Three motor leads, each 2.6 mm thick, come out of the open end of a drone's carbon arm tube and turn up to the motor 12 mm beyond the tube's end. The tube is 20 mm outside and 16 mm inside with its end eased by only 0.3 mm, it vibrates at up to 107 Hz, and this part has to keep the leads off that edge, outdoors and in sun. The leads arrive with a plug 14.4 mm across already on them, which is drawn through the tube before this part goes in; 80 are needed a year.

The plug decides the shape. It is 14.4 mm across and passes the 16 mm tube, but not any sleeve with a useful wall inside it. So the leads have to enter from the side: a 3.5 mm slot runs the full length of the cap, and the 2.6 mm leads are laid in through it one after another. The cap goes in with the slot facing down: the leads turn up, and would otherwise be drawn back into the slot and on to the tube's edge.

A spigot 15.7 mm in diameter goes 12 mm into the tube with 0.15 mm of play all round. A bead of silicone between flange and tube keeps it from turning or shaking out, and is cut to change a motor. Its 10 mm bore has room for all three leads, and a 1 mm chamfer at the mouth eases the edge where they turn up. The flange is 26 mm square and 3 mm thick, so it covers the tube's end and leaves 9 mm for the leads' turn.

I print it in ASA, which stands sunlight, with the flange on the bed so that it needs no supports. Eighty small caps a year don't pay for a mould.

CAD program (CadQuery, mm):

```python
"""Arm end cap. Keeps the motor's leads off the tube's edge; they are laid in through its slot once their plug is through the arm.
z = 0 is the flange's outer face and z runs into the tube, whose end lies at z = 3; the slot, on the -x side, faces down when fitted."""

import cadquery as cq

TUBE_D = 20
ARM_WALL = 2
WINDOW_R = 4
END_CAP_T, END_CAP_W = 3, 26
END_CAP_SPIGOT, END_CAP_PLAY, END_CAP_WAY, END_CAP_SLOT = 12, 0.3, 10, 3.5

cap = (
    cq.Workplane("XY")
    .rect(END_CAP_W, END_CAP_W)
    .extrude(END_CAP_T)
    .edges("|Z")
    .fillet(WINDOW_R)
    .faces(">Z")
    .workplane()
    .circle((TUBE_D - END_CAP_PLAY) / 2 - ARM_WALL)
    .extrude(END_CAP_SPIGOT)
    .faces(">Z")
    .edges()
    .chamfer(0.6)
    .faces(">Z")
    .workplane()
    .hole(END_CAP_WAY)
    .faces("<Z")
    .edges(cq.selectors.RadiusNthSelector(-1))
    .chamfer(1)
)
slot = (
    cq.Workplane("XY")
    .box(END_CAP_W, END_CAP_SLOT, END_CAP_T + END_CAP_SPIGOT, centered=(False, True, False))
    .translate((-END_CAP_W, 0, 0))
)

result = cap.cut(slot)
```
